Inside a furnace case 347.6 mm wide, a shelf has to carry the hot box above the control bay; 300 a year. Box and contents weigh 13 kg, and loading adds 50 N. Measured from the case's middle and the inside of its front, the box's feet take M5 screws at ±125, 21.8 and 349.2 back. The front pair comes up from below into nuts in the foot. The rear pair comes down through slots in the foot and needs threads here. The box slides in from the rear and must then be shifted 3 mm fore and aft before it's tightened. It reaches 141.4 either side of the middle, and cooling air from the bay has to rise past it. The shelf joins the case's sides and front.

The box stands on its feet close to the front and rear edges, so those edges need the stiffness. I fold 1.2 mm DC01, laser-cut, to 347.6 × 362 mm with a 15 mm flange on each side. Front and side flanges turn up and are spot-welded to the case. The rear one turns down, since the box has to slide in over it.

Eight slots of 60 × 14 mm, four a side, lie 156 mm from the middle. That puts them in the gap between the box at 141.4 and the case at 173.8, where air can rise straight past.

At the front, 5.5 mm slots with 3 mm of travel let the screws move with the box. At the rear, 6.4 mm holes take clinch nuts, because a loose nut under the shelf is awkward to hold while driving from above. The shelf is powder-coated with the case.

The model, in CadQuery:

```python
"""Shelf. The origin is the middle of its underside, with z up and the front toward -Y.
The inside of the case's front lies at y = -181. BOX_Y, COLLAR_Y, MUFFLE_Y, LID_Y and SHELF_Y
count from the outside of that front, 1.2 further forward."""

import math

import cadquery as cq

WIDTH = 350
SHEET = 1.2
LAP = 15
BEND = 2 * SHEET
INNER_W = WIDTH - 2 * SHEET
SHELF_D = 362
AIR_SLOT, AIR_SLOT_X, AIR_SLOT_PITCH, AIR_SLOTS = (60, 14), 156, 80, 4
CHAMBER_D = 230
MUFFLE_WALL = 10
MUFFLE_L = CHAMBER_D + MUFFLE_WALL
BOX_Y = 4
FOOT_SCREW = (125, 19)
COLLAR_T = 25
REBATE = 15
PAD_T = 75
REFRACTORY_ROOM = 3
COLLAR_Y = BOX_Y + SHEET
MUFFLE_Y = COLLAR_Y + COLLAR_T - REBATE
LID_Y = MUFFLE_Y + MUFFLE_L + PAD_T + SHEET
CLINCH_HOLE = 6.4
BOTH = (-1, 1)
SHELF_Y = SHEET + SHELF_D / 2
FRONT_FOOT_SCREWS = [(s * FOOT_SCREW[0], BOX_Y + FOOT_SCREW[1] - SHELF_Y) for s in BOTH]
REAR_FOOT_SCREWS = [(s * FOOT_SCREW[0], LID_Y + FOOT_SCREW[1] - SHELF_Y) for s in BOTH]
CLEAR = {2.9: 3.4, 3: 3.4, 3.5: 4, 4: 4.5, 4.2: 4.8, 5: 5.5, 8: 8.4}


def web(width, length, t=SHEET):
    """The flat between the bends of a pan of this outside size."""
    return cq.Workplane("XY").box(width - 4 * t, length - 4 * t, t, centered=(True, True, False))


def flange(side, reach, length, height, t=SHEET):
    """A square bend and its leg on the side (angle about z), its outside at reach.
    A negative height folds down."""
    x, z = reach - 2 * t, 2 * t
    c = math.sqrt(0.5)
    bent = (
        cq.Workplane("XZ")
        .moveTo(x, 0)
        .threePointArc((x + 2 * t * c, z - 2 * t * c), (reach, z))
        .lineTo(reach, abs(height))
        .lineTo(reach - t, abs(height))
        .lineTo(reach - t, z)
        .threePointArc((x + t * c, z - t * c), (x, t))
        .close()
        .extrude(length / 2, both=True)
    )
    if height < 0:
        bent = bent.mirror("XY", (0, 0, t / 2))
    return bent.rotate((0, 0, 0), (0, 0, 1), side)


shelf = (
    web(INNER_W, SHELF_D)
    .rarray(2 * AIR_SLOT_X, AIR_SLOT_PITCH, 2, AIR_SLOTS)
    .slot2D(*AIR_SLOT, 90)
    .cutBlind(SHEET)
)

shelf = (
    shelf
    .union(flange(0, INNER_W / 2, SHELF_D - 2 * LAP, LAP))
    .union(flange(180, INNER_W / 2, SHELF_D - 2 * LAP, LAP))
    .union(flange(270, SHELF_D / 2, INNER_W - 2 * BEND, LAP))
    .union(flange(90, SHELF_D / 2, INNER_W - 2 * BEND, -LAP))
)

# The slots let the front screws move with the box as it's shifted 3 mm fore and aft.
foot_slots = (
    cq.Workplane("XY")
    .pushPoints(FRONT_FOOT_SCREWS)
    .slot2D(REFRACTORY_ROOM + CLEAR[5], CLEAR[5], 90)
    .extrude(SHEET)
)
clinch_holes = (
    cq.Workplane("XY")
    .pushPoints(REAR_FOOT_SCREWS)
    .circle(CLINCH_HOLE / 2)
    .extrude(SHEET)
)

result = shelf.cut(foot_slots).cut(clinch_holes)
```
